- Joins the two leaves of a lantern door's hinge; each door has two such hinges.
- The three knuckles make a stack 15 mm long with a 2.0 mm bore, all painted.
- The hinge line leans about 12 degrees from upright. The pin goes in from above, after painting, and must then stay in for good.
- The door's flat front lies 1.8 mm from the bore's centre, so nothing beyond the stack may reach further out than that.
- Only pliers, from the side, can get at the lower end.
- Load across the pin: under 4 N.
- 40,000 a year.

Gravity can do half the work. A 2.8 mm head, 0.7 mm high, sits on the top knuckle and the pin hangs from it. An upward push could still take it out, and the tail stops that.

The tail is pinched after fitting, to a flat 2.7 mm wide and 0.8 mm thick. That is wider than the 2.0 mm bore, and it has the same section as the round wire, so the metal only changes shape. The flat begins 0.4 mm below the stack, so the hinge is never clamped. Both ends stay inside the 1.8 mm limit.

The shank is 1.6 mm, which leaves 0.4 mm for paint. Cold-heading steel C10C suits both operations: the head is formed at one blow, and the tail is soft enough for pliers.

CAD program (FreeCAD, mm):

```python
"""Hinge pin."""

import FreeCAD as App
import Part
from FreeCAD import Vector

PIN_D = 1.6
HINGE_L = 15
PIN_HEAD_D, PIN_HEAD_H = 2.8, 0.7
TAIL_W, TAIL_T, TAIL_L, TAIL_PLAY = 2.7, 0.8, 2, 0.4  # the pin's flat, below the hinge

pin_z = -HINGE_L / 2 - TAIL_PLAY
pin = Part.makeCylinder(PIN_D / 2, HINGE_L + 2 * TAIL_PLAY, Vector(0, 0, pin_z))

x = TAIL_T / 2
y = (TAIL_W - TAIL_T) / 2
a, b = Vector(x, -y, pin_z), Vector(x, y, pin_z)
c, d = Vector(-x, y, pin_z), Vector(-x, -y, pin_z)
outline = Part.Wire([
    Part.LineSegment(a, b).toShape(),
    Part.Arc(b, Vector(0, TAIL_W / 2, pin_z), c).toShape(),
    Part.LineSegment(c, d).toShape(),
    Part.Arc(d, Vector(0, -TAIL_W / 2, pin_z), a).toShape(),
])
tail = Part.Face(outline).extrude(Vector(0, 0, -TAIL_L))

head = Part.makeCylinder(PIN_HEAD_D / 2, PIN_HEAD_H, Vector(0, 0, HINGE_L / 2))
head_top = HINGE_L / 2 + PIN_HEAD_H
rim = [e for e in head.Edges if abs(e.CenterOfMass.z - head_top) < 1e-4]
head = head.makeFillet(PIN_HEAD_H / 2, rim)

result = pin.multiFuse([tail, head]).removeSplitter()
Part.show(result)
```
